In a D02 fuse base, this part receives the screw cap and passes the current from it to a copper strap. Positions are from the strap's front face, along the cap's axis.

- Cap: right-hand E18 thread to IEC 60269-3, pitch 3 mm, profile radii 0.875 mm, major diameter at least 18.6 mm, minor 16.9 to 17.15 mm.
- Strap: 2 mm thick, with a round eye of 19.8 mm bore and 24 mm outside. It carries the part, and the two may be joined for good.
- Room in front of the strap: a bore of 20.2 mm, 3.3 mm long. Behind the strap: 0.65 mm, up to 24.2 mm across.
- Load: the cap pulls forward with 350 N and turns with 1 Nm.
- Current: 63 A.
- Number: 300,000 a year.

The thread decides the wall. With profile radii of 0.875 mm, a 0.5 mm wall still leaves 0.375 mm on the inside of the tighter bends, those toward the axis, which soft brass can follow. C260 is drawn into a flanged cup, the bottom is punched out and the thread is rolled.

The room is short, so the thread runs through the strap as well: 3.2 mm in front, 2 mm in the eye and 0.5 mm in the flange. That is 5.7 mm, or 1.9 turns with the conical run-outs at both ends. Major and minor diameters are 18.7 and 17.0 mm.

The 23 mm flange lies behind the eye and overlaps its bore by 1.6 mm all round. The cap's pull therefore presses it onto the copper, and resistance welds carry the torque: 1 Nm at about 10.7 mm is 93 N. The wall has about pi x 18.35 x 0.5 = 29 mm², so 63 A gives 2.2 A/mm². Nickel goes on after welding.

CAD program (CadQuery, mm):

```python
"""Thread shell. A drawn sleeve, threaded along its length; the cap pulls its flange against the back of the strap's eye."""

from math import asin, cos, pi, sin, sqrt
import cadquery as cq

E18_MAJOR, E18_PITCH, E18_R = 18.7, 3, 0.875
E18_DEPTH = 2 * E18_R - sqrt(4 * E18_R**2 - E18_PITCH**2 / 4)
SHELL_T, SHELL_H = 0.5, 3.2  # its wall, and how far it stands in front of the output strap
SHELL_D, FLANGE_D = E18_MAJOR + 2 * SHELL_T, 23  # the flange is welded behind the strap's eye
STRAP_SHEET = 2


def thread_form(inset):
    """The solid inside the shell's right-hand E18 thread, which runs out in a cone at each end; grown by inset."""
    flank, points = asin(E18_PITCH / 4 / E18_R), []
    crest, root = E18_MAJOR / 2 - E18_R, E18_MAJOR / 2 - E18_DEPTH + E18_R
    for k in range(-6, 6):
        a = flank * k / 6
        points.append(((E18_R + inset) * sin(a), crest + (E18_R + inset) * cos(a)))
        points.append((E18_PITCH / 2 + (E18_R - inset) * sin(a), root - (E18_R - inset) * cos(a)))
    section = [
        (r * cos(2 * pi * z / E18_PITCH), -r * sin(2 * pi * z / E18_PITCH))
        for z, r in sorted(points)
    ]
    rear, run_out = -STRAP_SHEET - SHELL_T, 2
    length, r = SHELL_H - rear, E18_MAJOR / 2 + 0.02 + inset * sqrt(2)
    thread = (
        cq.Workplane("XY", origin=(0, 0, rear))
        .spline(section, periodic=True, makeWire=True)
        .twistExtrude(length, 360 * length / E18_PITCH)
    )
    core = (
        cq.Workplane("XZ")
        .polyline([
            (0, rear),
            (r, rear),
            (r - run_out, rear + run_out),
            (r - run_out, SHELL_H - run_out),
            (r, SHELL_H),
            (0, SHELL_H),
        ])
        .close()
        .revolve(360, (0, 0), (0, 1))
    )
    return thread.union(core)


surround = (
    cq.Workplane("XY")
    .circle(FLANGE_D)
    .circle(SHELL_D / 2 + 0.02)
    .extrude(2 * SHELL_H)
)
flange = (
    cq.Workplane("XY", origin=(0, 0, -STRAP_SHEET))
    .circle(FLANGE_D / 2)
    .extrude(-SHELL_T)
)
shell = thread_form(SHELL_T).cut(surround).union(flange).cut(thread_form(0))

result = shell
```
